A floor robot's water tank feeds its mop through wicks, and drips if air leaks in at the top. This stopper closes the filling hole.
- Hole: 10 mm round, through a rigid ABS lid 1.5 mm thick, with a 0.3 mm bevel on top.
- Above the lid there are 4.8 mm to the robot's cover; below it the tank is free for 10 mm.
- Airtight and watertight at 4 mbar either way, and watertight at 14 mbar when the box is tilted: on its end, a full tank's water stands up to 140 mm above the hole's lower edge.
- Opened with two wet fingers before each wiping run, without tools.
- Tap water, with a little floor cleaner.
- 60,000 a year.

A rigid stopper would need a separate seal for this hole. Silicone seals by itself, stands the water and cleaner, and can be squeezed at every filling.

The part below the head is a hollow skirt, 10.4 mm across in a 10 mm hole. The 0.2 mm of squeeze on each side makes the seal: in silicone with a modulus of 1.5 MPa, the skirt presses on the hole with about 0.2 bar, well over the water's 14 mbar. With walls of 1.6 mm and an open middle it gives way easily, where a solid plug would be stiff to push in. The skirt goes 3 mm deep, and its last millimetre tapers to 9.6 mm to find the hole.

A 14 mm head, 1.5 mm thick, stops it on the lid. Across the head runs a grip, 8 mm long and 2.7 mm high, for thumb and finger. Together they stand 4.2 mm high, 0.6 mm under the cover.

It is compression moulded and parted under the head. The plug has no undercut, so it pulls straight out of the mould.

The model, in CadQuery:

```python
"""Fill plug."""

import cadquery as cq

THIN = 1.5
DRAFT = 0.7
FILLER_D = 10

r = FILLER_D / 2
plug = (
    cq.Workplane("XZ")
    .polyline([
        (0, 0), (r - 1.4, 0), (r - 1.4, -3), (r - 0.2, -3), (r + 0.2, -2),
        (r + 0.2, 0), (r + 2, 0), (r + 2, THIN), (0, THIN),
    ])
    .close()
    .revolve(360, (0, 0, 0), (0, 1, 0))
)
grip = cq.Workplane("XY", origin=(0, 0, THIN)).rect(8, THIN).extrude(4.2 - THIN, taper=DRAFT)

result = plug.union(grip)
```
